A wire handle on a fibre module needs a finger piece. The wire is 0.8 mm and comes in from both sides on one line, which is the datum. Its ends stop 0.4 mm either side of the middle; its bends begin 5.45 mm out, and both turn the same way.

The finger piece also joins the two ends. Shut, the wire's centre lies 1.17 mm above the flat top of the module's nose, which must not be rubbed. A rounded ridge, 0.3 mm high and 0.85 mm ahead of the centre, is crossed at every opening with an estimated 3 to 6 N at the finger. Pulling the module out takes up to 12.5 N. Case temperature reaches 85 °C. Quantity: 500,000 a year.

Joining two loose wire ends without another fastener calls for moulding over them. PA6 is tough, slides well over a metal ridge and stands 85 °C.

A plain cylinder of 2.3 mm leaves 0.02 mm above the nose and an even wall of 0.75 mm round the wire. It is 10.6 mm long, so it ends 0.15 mm before each bend and the steel can close on straight wire. A web of 0.8 mm fills the gap between the wire's ends.

Each mouth needs a relief of 0.2 mm, but only on the half away from the wire's bend, so that the slide forming it can leave. It is a half-round recess of 0.6 mm radius about the wire's line, on the +Y side, which faces away from the bends. There the steel closes on 0.35 mm of straight wire, where a plain end would leave it 0.15 mm, and the wall outside the recess is 0.55 mm at its floor. The end edges are rounded 0.2 mm for the finger, which thins that wall to 0.35 mm at the end face.

The part in FreeCAD (millimetres):

```python
"""Grip. Moulded over the two ends of the wire."""

import FreeCAD as App
import Part
from FreeCAD import Vector

WIRE = 0.8
GRIP_D, GRIP_L, GRIP_MOUTH = 2.3, 10.6, 0.2

MOUTH_R = WIRE / 2 + GRIP_MOUTH

grip = Part.makeCylinder(GRIP_D / 2, GRIP_L, Vector(-GRIP_L / 2, 0, 0), Vector(1, 0, 0))
grip = grip.makeFillet(0.2, [e for e in grip.Edges if isinstance(e.Curve, Part.Circle)])
for end in (1, -1):
    hole = Part.makeCylinder(
        WIRE / 2, (GRIP_L - WIRE) / 2, Vector(end * GRIP_L / 2, 0, 0), Vector(-end, 0, 0)
    )
    grip = grip.cut(hole)

# Half-round relief in each mouth, on the +Y side, away from the wire's bends
x = GRIP_L / 2 - GRIP_MOUTH
bottom, side, top = Vector(x, 0, -MOUTH_R), Vector(x, MOUTH_R, 0), Vector(x, 0, MOUTH_R)
outline = Part.Wire([
    Part.Arc(bottom, side, top).toShape(),
    Part.LineSegment(top, bottom).toShape(),
])
relief = Part.Face(outline).extrude(Vector(2 * GRIP_MOUTH, 0, 0))

result = grip.cut(relief).cut(relief.mirror(Vector(0, 0, 0), Vector(1, 0, 0))).removeSplitter()
Part.show(result)
```
